Charging handle and trip shaft of a switch must bar each other. One arm on the trip shaft does this, and also takes the trip button's push. Places are from the trip shaft's axis, seen from the front.

- Shaft: 13.95 mm, with a 3 mm cross hole. It turns clockwise by up to 11°.
- Handle's shaft: 56 left, 63 up. A 12 mm pin circles it at radius 32, from 78° below the right-hand horizontal, clockwise through 120°.
- Handle home: the arm turns freely. Handle past 25°: the arm is blocked. Arm turned: the pin stops at 25°, and must not force the arm back.
- Button: a cone with its axis 13.5 left, 40 up, swells from radius 4.5 to 11.5 and must turn the arm 10°.
- Post: 16 mm thick, 27.5 left, 3 down. It runs through the arm's plane, and the arm must pass over it.
- 500 N on the barred handle put 7.2 kN on the pin.
- Thickness available: 9.8 mm.
- 800 a year.

All three tasks lie in one plane, so the arm is one plate of S700MC, 6 mm thick, laser cut, reamed for the shaft and zinc plated.

Its shoe is an arc round the handle's shaft with an inner radius of 38.5: the pin's 32 + 6, and 0.5 of play. The pin's flank reaches its tip at 25° of the swing. Just beyond that the arm still turns 5.5°, short of the button's 10°; from 36° on the pin stands over the shoe and leaves the arm 0.7° at most.

With the arm turned, the pin meets the shoe's end. This end is an arc of 76.9 mm about the trip shaft, so the force points through the shaft and cannot turn the arm back.

The neck under the pin is the weak spot. It is 14.6 mm deep and, with the arm at 11°, 14.4 off the line of force: 7.2 kN × 14.4 mm / 213 mm³ plus 82 MPa of pull makes about 570 MPa. In S355 its edge yields at 500 N, though the full section bears 107 Nm against 104. With less turn the pin bears higher on the shoe's end: at the button's 10° the force is 15.7 off and makes 113 Nm, and with the button three-quarters pressed, at 5.5°, it is 21.3 off and makes 153 Nm. So a neck of S355 bends. The plate is therefore of S700MC, whose full section bears 220 Nm. Its edge still yields at 5.5°, where bending and pull make about 800 MPa. A test at 5.5° must still prove it.

An upright, its edge 8.9 left of the axis, meets the button's cone. Between hub and shoe the arm arches over the post, 1.7 mm clear.

The model, in FreeCAD:

```python
"""Trip arm. The button's cone works on its upright. Its shoe lies round the path of the handle's pin; the shoe's end is an arc about the trip shaft, so that the handle cannot force it aside. Of S700MC: in S355 the neck under the pin bends."""

import FreeCAD as App
import Part
from FreeCAD import Vector
from math import asin, atan2, cos, degrees, dist, radians, sin


def polar(centre, radius, angle):
    return centre[0] + radius * cos(radians(angle)), centre[1] + radius * sin(radians(angle))


def heading(start, end):
    return degrees(atan2(end[1] - start[1], end[0] - start[0]))


ZERO = (0, 0)
SWITCH_AT = (167.5, 1085)
TRIP_AT = (223.5, 1022)
CAM_TURN = 94
LEVER_SWING = 120
FREE_RUN = LEVER_SWING - CAM_TURN
PAWL_REACH = dist(TRIP_AT, SWITCH_AT)
DRIVER_WING = (78, 122)
DRIVER_TOE = 28
DRIVER_STUD_R = 31
DRIVER_STUD_D = 12
DRIVER_STUD_OFF = degrees(asin(DRIVER_STUD_D / 2 / DRIVER_STUD_R))
DRIVER_STUD_ANGLE = DRIVER_WING[0] - LEVER_SWING - DRIVER_STUD_OFF
DRIVER_PIN_D = 12
TOE_FACE = DRIVER_STUD_ANGLE - DRIVER_STUD_OFF
INTERLOCK_PIN, BARRED, STRIKER_TURN = (32, TOE_FACE - DRIVER_TOE / 2), FREE_RUN - 1, 11  # where the shoe stops the handle; the most that the trip shaft turns
TRIP_ARM_T, TRIP_ARM_HUB, TRIP_ARM_SEAT, SHOE_W, SHOE_PLAY, SHOE_ARM = 6, 26, 14, 17, 0.5, [(0, 3), (-30, 19), (-60, 4), (-78, 8), (-92, 42)]
SHOE_R = INTERLOCK_PIN[0] + DRIVER_PIN_D / 2 + SHOE_PLAY
TRIP_ARM_PIN = (3, 24)


def disc(radius, centre):
    return Part.makeCylinder(radius, TRIP_ARM_T, Vector(*centre))


def pane(us, vs, radius):
    box = Part.makeBox(us[1] - us[0], vs[1] - vs[0], TRIP_ARM_T, Vector(us[0], vs[0], 0))
    return box.makeFillet(radius, [e for e in box.Edges if e.BoundBox.ZLength > TRIP_ARM_T / 2])


def limb(start, end, width):
    """A round-ended arm."""
    start, end = Vector(*start), Vector(*end)
    along = (end - start).normalize() * (width / 2)
    side = Vector(-along.y, along.x, 0)
    outline = Part.Wire([
        Part.LineSegment(start - side, end - side).toShape(),
        Part.Arc(end - side, end + along, end + side).toShape(),
        Part.LineSegment(end + side, start + side).toShape(),
        Part.Arc(start + side, start - along, start - side).toShape(),
    ])
    return Part.Face(outline).extrude(Vector(0, 0, TRIP_ARM_T))


def sector(radius, centre, start, finish):
    wedge = Part.makeCylinder(radius, TRIP_ARM_T, Vector(*centre), Vector(0, 0, 1), finish - start)
    wedge.rotate(Vector(*centre), Vector(0, 0, 1), start)
    return wedge


shaft, shaft_tripped = (polar(ZERO, PAWL_REACH, heading(TRIP_AT, SWITCH_AT) + turn) for turn in (0, STRIKER_TURN))
radius, home = INTERLOCK_PIN
throat = disc(dist(ZERO, polar(shaft, radius, home - BARRED)) + DRIVER_PIN_D / 2, ZERO)
throat = throat.common(disc(SHOE_R, shaft_tripped))

lever = disc(TRIP_ARM_HUB / 2, ZERO)
lever = lever.fuse(pane((-8.9, 5), (0, 50), 2))
for start, finish in zip(SHOE_ARM, SHOE_ARM[1:]):
    lever = lever.fuse(limb(start, finish, SHOE_W))
lever = lever.fuse(sector(SHOE_R + 12, shaft, home - LEVER_SWING - 2, home - BARRED))
lever = lever.cut(disc(SHOE_R, shaft))
lever = lever.cut(throat).removeSplitter()

# the corner between the throat and the shoe's end
bend = Vector(*SHOE_ARM[3], TRIP_ARM_T / 2)
upright_edges = [e for e in lever.Edges if e.BoundBox.ZLength > TRIP_ARM_T / 2]
corner = min(upright_edges, key=lambda e: e.CenterOfMass.distanceToPoint(bend))
lever = lever.makeFillet(3, [corner])

lever = lever.cut(disc(TRIP_ARM_SEAT / 2, ZERO))
lever = lever.cut(Part.makeCylinder(TRIP_ARM_PIN[0] / 2, 2 * TRIP_ARM_HUB, Vector(-TRIP_ARM_HUB, 0, TRIP_ARM_T / 2), Vector(1, 0, 0)))

result = lever
Part.show(result)
```
